Front frame of a generator controller; it carries everything else. V-0, 20,000 a year. Datum: face centre, z = 0 on the gasket, +z to the operator.

- Gasket grips a 77 mm square, corners R6.5.
- Film: 62.6 mm square, underside z = 6.8, bends at the keys.
- Display board: front z = -1.3; 2.5 mm thread-forming studs at (±27, ±22) rise 5.4 mm above it.
- Switches: (0, -19.5), (±18, -19.5), (20.4, 17.4).
- Digits: 36.6 x 14 mm at (-5.5, 18).
- Lamps: 5 x 2, pitch 11.5 x 8.6 mm, centre (1, -1); two more behind each key at y = -19.5, 4.7 mm above and below its centre; no stray light.
- Power board: front z = -27.9; back it at (±9, ±28) against 64 N per pair, through 4.9 mm notches.
- Panel inserts: 4 mm, flange 7 x 0.8 mm, at (±31.5, ±31.5), flange face z = -1.6.
- Case: mouth 62.9 mm inside, narrowing 1.25° a side; windows 2.2 mm wide in both x walls, y = ±9.7, upper edge z = -9; notch at +y; four screws hold it against the power board's back.

One piece has to locate two boards, a film, four inserts and the case, so I mould it in PC-ABS V0 with drafted main walls of 1.8 mm.

The film lies in a recess 63 mm square and 1.2 mm deep, with 0.2 mm round it. The floor is sunk 0.4 mm over 16 mm round each key, so the film can bend there. Light wells have 1.1 mm ribs that stop 0.1 mm short of the board. The two wells at +x end at x = 27.65, which leaves a 1.1 mm rib there. At full width they would run to x = 29.2, but the ribs end at x = 28.75, so their outer side would be open from the board up and light could stray round the rib between them. Their lamps, at x = 24, can still light a symbol 7.1 mm wide centred on them. The outer rib stands about 1.2 mm clear of the collar, as at -x; joined to it, the wall would be 4.15 mm thick and could sink under the film.

The legs to the power board are 33 mm long. At the tip each has about 6 mm², so 32 N gives 5 MPa. A T-section is some seven times stiffer there than its flat flange alone.

Four hooks reach into the windows. They bend 0.6 mm as the case goes on, about 1.4% strain at the root. Their catch faces lie 0.3 mm beyond the windows' edges, so they never fight the screws. A tab at +y enters the case's notch and allows one way round only.

CAD program (FreeCAD, mm):

```python
"""Bezel."""

import FreeCAD as App
import Part
from FreeCAD import Vector
from math import radians, tan

DRAFT = 1
PLAY = 0.1
BEZEL, BEZEL_H, BEZEL_R, BEZEL_WALL, BEZEL_DRAFT = 77, 8, 6.5, 1.8, 2
CREST, SIDE_FALL, CREST_R, SHOULDER_R = 65, 1.2, 4, 1.2
RECESS, RECESS_DEPTH, RECESS_R = 63, 1.2, 0.6
FACE_Z = BEZEL_H - RECESS_DEPTH
UNDER_Z = FACE_Z - BEZEL_WALL
COLLAR, RIB, ROOT_R, LIP_L, LIP_H = 60, 1.1, 0.5, 40, 4
HOOK_W, HOOK_TIP, BARB, BARB_H = 9, 1.1, 0.6, 2
BOSS_D, PILOT_D, PILOT_L = 5.2, 2, 6.4
LEG_AT, LEG, LEG_WEB = (9, 28), (4.6, 1.7), 1.6
FIXING_AT, FIXING_BOSS_D, INSERT_D, INSERT_L, FLANGE_T = 31.5, 7, 4, 6.5, 0.8  # in the corners of the panel's cutout, 67 mm square
GASKET_STOP = 1.6  # the inserts' flanges land on the panel with the gasket squeezed by 27%
KEY_PITCH = 18
KEY_Y = -19.5
PAGE_AT = (20.4, 17.4)
KEY_FREE, KEY_RELIEF, KEY_HOLE, PAGE_HOLE = 16, 0.4, 12, 7  # the bezel is sunk round each key, so the overlay bends freely
KEYS = {"manual": (-KEY_PITCH, KEY_Y), "auto": (0, KEY_Y), "stop": (KEY_PITCH, KEY_Y), "page": PAGE_AT}
ROUND_KEYS = list(KEYS.values())[:3]
ICONS_AT, ICON_PITCH, ICON_COUNT = (1, -1), (11.5, 8.6), (5, 2)
DISPLAY, DISPLAY_AT = (36.6, 14, 7.2), (-5.5, 18)
CASE, CASE_H, CASE_WALL, CASE_DRAFT = 65.5, 41.5, 1.5, 1.25
WINDOW_W = 2.2
WINDOW_Y = 9.7
WINDOW_TOP = -9
RIM_GAP = 0.3  # the case seats on the power board, so rim and barbs stand clear
MOUTH_WALL = 1.3
BOARD_T = 1.6
SCREW_HOLE = 2.7
SPACER_AT = (27, 22)
SPACER_L = 25
PLUG_OUT = 10.5
HEADER_H = 12
RIM_Z = PLUG_OUT + CASE_H
POWER_Z = PLUG_OUT + HEADER_H
LOGIC_Z = POWER_Z + BOARD_T + SPACER_L
LOGIC_TOP = LOGIC_Z + BOARD_T


def corners(x, y):
    return [(-x, -y), (-x, y), (x, -y), (x, y)]


def case_inside(z):
    """Half the width inside the case's mouth at height z."""
    return CASE / 2 - MOUTH_WALL + z * tan(radians(CASE_DRAFT))


def frustum(low, z0, high, z1):
    """A block between two rectangles (x_min, x_max, y_min, y_max), low at z0 and high at z1."""
    block = Part.makeWedge(low[0], z0, -low[3], -high[3], high[0],
                           low[1], z1, -low[2], -high[2], high[1])
    return block.rotated(Vector(0, 0, 0), Vector(1, 0, 0), 90)


def drafted_box(x, y, at, z, height, taper):
    """A box centred on at that stands on z, its sides leaning in by taper."""
    lean = height * tan(radians(taper))
    x0, x1, y0, y1 = at[0] - x / 2, at[0] + x / 2, at[1] - y / 2, at[1] + y / 2
    return frustum((x0, x1, y0, y1), z, (x0 + lean, x1 - lean, y0 + lean, y1 - lean), z + height)


def drafted_round(radius, at, z, height, taper):
    """A round post centred on at that stands on z, its side leaning in by taper."""
    return Part.makeCone(radius, radius - height * tan(radians(taper)), height, Vector(at[0], at[1], z))


def drafted_rounded_box(x, y, radius, z, height, taper):
    """A box with round corners that stands on z, its sides leaning in by taper."""
    lean = height * tan(radians(taper))
    a, b = x / 2, y / 2
    core_a, core_b = a - radius, b - radius
    parts = [
        frustum((-a, a, -core_b, core_b), z, (lean - a, a - lean, -core_b, core_b), z + height),
        frustum((-core_a, core_a, -b, b), z, (-core_a, core_a, lean - b, b - lean), z + height),
    ]
    for turn, sx, sy in ((0, 1, 1), (90, -1, 1), (180, -1, -1), (270, 1, -1)):
        corner = Part.makeCone(radius, radius - lean, height, Vector(0, 0, z), Vector(0, 0, 1), 90)
        corner = corner.rotated(Vector(0, 0, 0), Vector(0, 0, 1), turn)
        parts.append(corner.translated(Vector(sx * core_a, sy * core_b, 0)))
    return parts[0].multiFuse(parts[1:]).removeSplitter()


def bezel_roof():
    """The bezel's top: level across the middle, falling to both sides."""
    reach, shoulder = BEZEL / 2, BEZEL_H - SIDE_FALL
    points = [(-BEZEL, 0), (BEZEL, 0), (reach, shoulder), (CREST / 2, BEZEL_H),
              (-CREST / 2, BEZEL_H), (-reach, shoulder), (-BEZEL, 0)]
    profile = Part.Face(Part.makePolygon([Vector(x, -BEZEL, z) for x, z in points]))
    body = profile.extrude(Vector(0, 2 * BEZEL, 0))
    crests = [e for e in body.Edges if e.Length > BEZEL and e.BoundBox.ZMin > BEZEL_H - PLAY]
    return body.makeFillet(CREST_R, crests)


def shoulder_edges(body, height):
    """Where the skirt meets a roof of that height."""
    edges = []
    for edge in body.Edges:
        center = edge.CenterOfMass
        outside = max(abs(center.x), abs(center.y)) > CREST / 2 + 1
        if outside and center.z > height - SIDE_FALL - PLAY:
            edges.append(edge)
    return edges


def bezel_outside():
    """The bezel's outer form, with a recess for the overlay."""
    body = drafted_rounded_box(BEZEL, BEZEL, BEZEL_R, 0, 2 * BEZEL_H, BEZEL_DRAFT)
    body = body.common(bezel_roof())
    body = body.makeFillet(SHOULDER_R, shoulder_edges(body, BEZEL_H))
    body = body.cut(drafted_rounded_box(RECESS, RECESS, RECESS_R, FACE_Z, 2 * RECESS_DEPTH, -BEZEL_DRAFT))
    reliefs = [Part.makeCone(KEY_FREE / 2 - KEY_RELIEF, KEY_FREE / 2, KEY_RELIEF, Vector(x, y, FACE_Z - KEY_RELIEF))
               for x, y in KEYS.values()]
    return body.cut(reliefs)


def bezel_room():
    """The back is cored out to an even wall on both sides of a collar."""
    width = BEZEL - 2 * BEZEL_WALL
    room = drafted_rounded_box(width, width, BEZEL_R - BEZEL_WALL, 0, BEZEL_H, BEZEL_DRAFT)
    room = room.common(bezel_roof().translated(Vector(0, 0, -BEZEL_WALL)))
    room = room.makeFillet(BEZEL_WALL / 2, shoulder_edges(room, BEZEL_H - BEZEL_WALL))
    levels = [(z, COLLAR / 2 + BEZEL_WALL + flare)
              for z, flare in ((0, 0), (UNDER_Z - ROOT_R, PLAY), (FACE_Z, BEZEL_WALL + ROOT_R))]
    for (z0, a), (z1, b) in zip(levels, levels[1:]):
        room = room.cut(frustum((-a, a, -a, a), z0, (-b, b, -b, b), z1))
    middle = drafted_box(COLLAR, COLLAR, (0, 0), 0, UNDER_Z, DRAFT)
    middle = middle.makeFillet(ROOT_R, [e for e in middle.Edges if e.BoundBox.ZMin > UNDER_Z - PLAY])
    return Part.makeCompound([room, middle])


def leg():
    """A T-section that backs the power board against the push of a plug."""
    levels = (POWER_Z + BOARD_T - RIM_Z, UNDER_Z)
    flanges, webs = [], []
    for z in levels:
        less = (UNDER_Z - z) * tan(radians(DRAFT))
        x, y, web = (LEG[0] - less) / 2, (LEG[1] - less) / 2, (LEG_WEB - less) / 2
        flanges.append((-x, x, LEG_AT[1] - y, LEG_AT[1] + y))
        webs.append((-web, web, LEG_AT[1], COLLAR / 2 + ROOT_R - less / 2))
    post = frustum(flanges[0], levels[0], flanges[1], levels[1])
    return post.fuse(frustum(webs[0], levels[0], webs[1], levels[1])).removeSplitter()


def hook():
    """A snap arm with a barb that catches in a window of the case."""
    catch = WINDOW_TOP - RIM_GAP
    tip = catch - BARB_H
    root_x, tip_x = case_inside(0), case_inside(tip)
    tip_w = HOOK_W - 1
    arm = frustum((tip_x - HOOK_TIP, tip_x, -tip_w / 2, tip_w / 2), tip,
                  (COLLAR / 2, root_x, -HOOK_W / 2, HOOK_W / 2), 0)
    crest = case_inside(WINDOW_TOP) + BARB
    points = [(tip_x - 0.3, tip), (tip_x, tip), (crest, catch - 0.5), (crest, catch), (tip_x - 0.3, catch),
              (tip_x - 0.3, tip)]
    half = WINDOW_W / 2 - 2 * PLAY
    barb = Part.Face(Part.makePolygon([Vector(x, -half, z) for x, z in points])).extrude(Vector(0, 2 * half, 0))
    return arm.fuse(barb).removeSplitter()


seat, flange = LOGIC_TOP - RIM_Z, FLANGE_T - GASKET_STOP
grid_w, grid_h = (pitch * count for pitch, count in zip(ICON_PITCH, ICON_COUNT))
arm, post = hook(), leg()
bezel = bezel_outside().cut(bezel_room())

# ribs reach down to the board and keep the light of each icon and key to itself
ribs = [drafted_box(grid_w, grid_h + RIB, (0, ICONS_AT[1]), seat + PLAY, UNDER_Z - seat, -DRAFT / 2)]
for x in (-KEY_PITCH / 2, KEY_PITCH / 2):
    ribs.append(drafted_box(RIB, LEG_AT[1], (x, -LEG_AT[1] / 2), seat + PLAY, UNDER_Z - seat, -DRAFT / 2))
bezel = bezel.multiFuse(ribs).removeSplitter()

# openings for icons, display and keys
through = BEZEL_H - seat
openings = []
for i in range(ICON_COUNT[0]):
    x = ICONS_AT[0] + (i - (ICON_COUNT[0] - 1) / 2) * ICON_PITCH[0]
    x0 = x - (ICON_PITCH[0] - RIB) / 2
    x1 = min(x + (ICON_PITCH[0] - RIB) / 2, grid_w / 2 - RIB)  # the wells at +x are shorter, to keep a rib outside them
    icon = drafted_rounded_box(x1 - x0, ICON_PITCH[1] - RIB, 0.4, seat, through, DRAFT / 2)
    for j in range(ICON_COUNT[1]):
        y = ICONS_AT[1] + (j - (ICON_COUNT[1] - 1) / 2) * ICON_PITCH[1]
        openings.append(icon.translated(Vector((x0 + x1) / 2, y, 0)))
openings.append(drafted_box(DISPLAY[0] + 0.8, DISPLAY[1] + 0.8, DISPLAY_AT, seat, through, DRAFT / 2))
for at in ROUND_KEYS:
    openings.append(drafted_round(KEY_HOLE / 2, at, seat, through, DRAFT / 2))
openings.append(drafted_round(PAGE_HOLE / 2, PAGE_AT, seat, through, DRAFT / 2))
bezel = bezel.cut(openings)

# bosses for the spacers' studs, tied to the collar
bosses = [drafted_round(BOSS_D / 2, at, seat, UNDER_Z - seat, -DRAFT / 2) for at in corners(*SPACER_AT)]
for at in corners(COLLAR / 2 - ROOT_R, SPACER_AT[1]):
    bosses.append(drafted_box(2, 3, at, seat, UNDER_Z - seat, -DRAFT / 2))
bezel = bezel.multiFuse(bosses).removeSplitter()
pilots = []
for x, y in corners(*SPACER_AT):
    pilots.append(Part.makeCylinder(PILOT_D / 2, PILOT_L, Vector(x, y, seat)))
    pilots.append(Part.makeCone(SCREW_HOLE / 2, PILOT_D / 2, 0.5, Vector(x, y, seat)))
bezel = bezel.cut(pilots)

# bosses for the inserts of the panel fixings
fixings = corners(FIXING_AT, FIXING_AT)
bezel = bezel.multiFuse([drafted_round(FIXING_BOSS_D / 2, at, flange, FACE_Z - ROOT_R - flange, -DRAFT)
                         for at in fixings]).removeSplitter()
bezel = bezel.cut([drafted_round(INSERT_D / 2, at, flange, INSERT_L - FLANGE_T + 0.7, DRAFT / 2)
                   for at in fixings])

# lips brace the case's mouth, hooks hold it, and a tab lets it on one way round only
lip = case_inside(0) - COLLAR / 2
less = 2 * LIP_H * tan(radians(BEZEL_DRAFT))
holders = []
for y in (-(COLLAR + lip) / 2, (COLLAR + lip) / 2):
    holders.append(drafted_box(LIP_L - less, lip - less, (0, y), -LIP_H, LIP_H, -BEZEL_DRAFT))
tab_l = CASE_WALL + ROOT_R
holders.append(drafted_box(RIB, tab_l, (0, CASE / 2 - tab_l / 2), -LIP_H, LIP_H + FACE_Z - ROOT_R, -DRAFT / 2))
for turn in (0, 180):
    for y in (-WINDOW_Y, WINDOW_Y):
        holders.append(arm.translated(Vector(0, y, 0)).rotated(Vector(0, 0, 0), Vector(0, 0, 1), turn))
    for x in (-LEG_AT[0], LEG_AT[0]):
        holders.append(post.translated(Vector(x, 0, 0)).rotated(Vector(0, 0, 0), Vector(0, 0, 1), turn))
bezel = bezel.multiFuse(holders).removeSplitter()

result = bezel
Part.show(result)
```
